The skids of a spraying drone are tied together by crossbars. Each joint between leg and bar is a split clamp; design one half.

- Datum: where the two tube axes meet. The leg runs along y, and the halves close on the plane z = 0.
- Leg: 30 mm aluminium tube, undrilled here.
- Crossbar: 20 mm aluminium tube with a 1.5 mm wall, in the same plane, leaving toward +x and tilted 9 degrees toward +y. It ends 19 mm short of the datum and has a 4.5 mm hole along z, 42 mm from the datum.
- In a hard landing the legs spread and pull the bar with about 220 N.
- The opposite half is to be this one's mirror image.
- It must fit to a finished skid, whose ends can't be reached.
- Crops, stones, mud and chemicals strike it; 12,000 a year.

Because the skid's ends are already taken, the joint has to go on from the side, and a half shell does that. It is moulded in PA6-GF30 with the parting on the joint's plane, so both tube seats come straight off the core.

The walls round the tubes are 3 mm. The shell runs 62 mm along the leg, which steadies the bar against twisting. Its face stops 0.6 mm short of the middle plane, so that the screws squeeze the tubes before the halves touch.

Three M4 screws stand round the leg, two on the bar's side and one behind. The fourth passes through the bar's own hole at 42 mm, so the bar can't slip out of the clamp: on two 1.5 mm tube walls the 220 N pull bears with 220 / (4 × 3) = 18 MPa. Its boss stands 14 mm high to clear the bar; the others are 7 mm. Ears 3.8 mm thick join the bosses to the shell.

Only the pull's share along the undrilled leg, 220 × sin 9° = 34 N, is left to friction. At a coefficient of 0.2 on both halves a squeeze of 34 / (2 × 0.2) = 85 N holds it, and one M4 screw gives far more.

CAD program (build123d, mm):

```python
"""Tee half A."""

import math
from functools import cache
from build123d import *

DRAFT = 1
SKID_D = 30
LEG_SPLAY = 0.185
LEG_RAKE = 0.59
BAR_D = 20
TEE_EAR, TEE_PIN, TEE_GAP = (22.5, 22), 42, 0.6


def tan(degrees):
    return math.tan(math.radians(degrees))


def polar(r, degrees):
    return r * math.cos(math.radians(degrees)), r * math.sin(math.radians(degrees))


def outline(*corners):
    """A face in XY through corners (x, y), or (x, y, radius) where they are rounded."""
    if sum(a[0] * b[1] - a[1] * b[0] for a, b in zip(corners, corners[1:] + corners[:1])) < 0:
        corners = corners[::-1]
    points, turns = [Vector(*c[:2]) for c in corners], []
    for k, p in enumerate(points):
        r = corners[k][2] if len(corners[k]) > 2 else 0
        u, v = (points[k - 1] - p).normalized(), (points[(k + 1) % len(points)] - p).normalized()
        half = math.acos(max(-1, min(1, u.dot(v)))) / 2
        turns.append((p + u * (r / math.tan(half)), p + (u + v).normalized() * (r / math.sin(half) - r), p + v * (r / math.tan(half))) if r else (p,))
    edges = []
    for a, b in zip(turns, turns[1:] + turns[:1]):
        if len(a) == 3:
            edges.append(Edge.make_three_point_arc(*a))
        if (a[-1] - b[0]).length > 1e-6:
            edges.append(Edge.make_line(a[-1], b[0]))
    return Face(Wire(edges))


def slab(x0, x1, y0, y1, r=0):
    return outline((x0, y0, r), (x1, y0, r), (x1, y1, r), (x0, y1, r))


def prism(face, z0, z1, draft=0, on=Plane.XY):
    """The face raised from z0 to z1 on a plane; with draft it narrows toward z1."""
    solid = Solid.extrude(face, (0, 0, abs(z1 - z0)))
    if draft:
        solid = solid.draft([f for f in solid.faces() if abs(f.normal_at().Z) < 0.5], Plane.XY, draft)
    return on.location * Pos(0, 0, z0) * (solid if z1 > z0 else solid.mirror(Plane.XY))


def cone(d, z0, z1, draft=0, at=(0, 0), on=Plane.XY):
    """A round boss or pin, d across at z0; with draft it narrows toward z1, with negative draft it widens."""
    base, h = Plane((*tuple(at)[:2], z0), x_dir=(1, 0, 0), z_dir=(0, 0, z1 - z0)), abs(z1 - z0)
    return on.location * (Solid.make_cone(d / 2, d / 2 - h * tan(draft), h, base) if draft else Solid.make_cylinder(d / 2, h, base))


def rod(a, b, d):
    a, b = Vector(a), Vector(b)
    return Solid.make_cylinder(d / 2, (b - a).length, Plane(a, z_dir=b - a))


def cut(*solids):
    add(list(solids), mode=Mode.SUBTRACT)


def keep(solid):
    add(solid, mode=Mode.INTERSECT)


ALONG_Y = Plane.XZ  # sketch in (x, z), raised along -y
LEG_WAY = Vector(-LEG_SPLAY, -LEG_RAKE, -1).normalized()  # of the front left leg
BAR_WAY = Vector(polar(1, math.degrees(math.asin(-LEG_WAY.X))))  # the crossbar in the tee's plane; the leg runs along y
TEE_SCREWS = [(TEE_EAR[0], TEE_EAR[1] + 3), (TEE_EAR[0], 3 - TEE_EAR[1]), (-TEE_EAR[0], 3), tuple(BAR_WAY * TEE_PIN)[:2]]
TEE_BOSS = (7, 7, 7, 14)


def tee_seats():
    return [cone(SKID_D, -80, 80, on=ALONG_Y), rod(BAR_WAY * 8, BAR_WAY * 110, BAR_D)]


@cache
def make_tee_a():
    reach = BAR_WAY * 54
    with BuildPart() as piece:
        add(cone(SKID_D + 6, -40, 40, on=ALONG_Y))
        add(rod((0, 0, 0), BAR_WAY * 60, BAR_D + 6))
        add(prism(outline((10, -27), (TEE_EAR[0] + 6, -27, 5), (TEE_EAR[0] + 6, 33, 5), (10, 33)), 0, 4.4, DRAFT))
        add(prism(slab(-TEE_EAR[0] - 6, -10, -4, 10, 5), 0, 4.4, DRAFT))
        add([cone(10, 0, top, DRAFT, at) for at, top in zip(TEE_SCREWS, TEE_BOSS)])
        keep(prism(outline((-30, -28), (reach.X + 6.3, -28), (reach.X - 4.2, 34), (-30, 34)), TEE_GAP, 30, DRAFT))
        cut(*tee_seats())
        cut(*(cone(4.4, 0, 16, -0.6, at) for at in TEE_SCREWS))
    return piece.part


result = make_tee_a()
```
